A drone's motor housing slides onto a 25 mm carbon tube. A cross bolt elsewhere stops it from pulling off or turning; this part takes out the remaining play, which would otherwise fret.

- It closes the housing's socket: outside 27.4 mm, bore 25.1 mm.
- From a shoulder at 0, the seat runs 9 mm to the socket's open end.
- The socket is slit along one side, 2 mm wide, from its open end to 3 mm past the shoulder.
- Thrust of 65 N acts across the tube, 112 mm from the open end, with vibration up to 50 Hz.
- Tightened with one hex key from one side, by an M3 x 12 cap screw.
- Outdoor use; 200 a year.

The play to remove is small: 0.1 mm between tube and socket, plus 0.05 mm between socket and collar. Closing both shortens the circumference by π x 0.15 = 0.47 mm, so a 2 mm gap in the collar is ample.

It is a split ring with a pair of lugs, milled from 6061-T6 and anodised. The bore is 27.45 mm, which slides over the seat by hand, with 0.3 mm chamfers to start it. At 8 mm wide it stays within the 9 mm seat. The ring is 31 mm outside, a wall of 1.8 mm that still flexes.

The lugs are 5 mm thick each and reach 23.5 mm from the axis. The screw sits at 19.5 mm, passes one lug through a 3.4 mm hole and threads into the other, so no nut has to be held. Fillets of 3.2 mm join lugs and ring, where tightening bends them most.

The part in OpenSCAD (millimetres):

```openscad
// Clamp collar.

$fn = 96;

M3 = 3;
M3_CLEAR = 3.4;
SLIT = 2;
COLLAR_D = 31;
COLLAR_BORE = 27.45;
COLLAR_WIDE = 8;
LUG_END = 23.5;
LUG_HALF = 6;
LUG_SCREW = 19.5;
LUG_R = 3.2;
LUG_CORNER_R = 1;
BORE_CHAMFER = 0.3;
eps = 0.01;

module collar_outline() {
    offset(r = LUG_CORNER_R) offset(delta = -LUG_CORNER_R)
        offset(r = -LUG_R) offset(delta = LUG_R) {
            circle(d = COLLAR_D);
            translate([0, -LUG_HALF]) square([LUG_END, 2 * LUG_HALF]);
        }
}

module bore_chamfer() {
    translate([0, 0, -eps])
        cylinder(h = BORE_CHAMFER + eps,
                 r1 = COLLAR_BORE / 2 + BORE_CHAMFER + eps,
                 r2 = COLLAR_BORE / 2);
}

module bore() {
    translate([0, 0, -eps]) cylinder(h = COLLAR_WIDE + 2 * eps, d = COLLAR_BORE);
    bore_chamfer();
    translate([0, 0, COLLAR_WIDE]) mirror([0, 0, 1]) bore_chamfer();
}

// Clearance through the +y lug, thread in the -y lug
module screw_hole() {
    translate([LUG_SCREW, 0, COLLAR_WIDE / 2]) {
        rotate([-90, 0, 0]) cylinder(h = LUG_HALF + eps, d = M3_CLEAR);
        rotate([90, 0, 0]) cylinder(h = LUG_HALF + eps, d = M3);
    }
}

difference() {
    linear_extrude(COLLAR_WIDE) collar_outline();
    bore();
    translate([0, -SLIT / 2, -eps]) cube([LUG_END + eps, SLIT, COLLAR_WIDE + 2 * eps]);
    screw_hole();
}
```
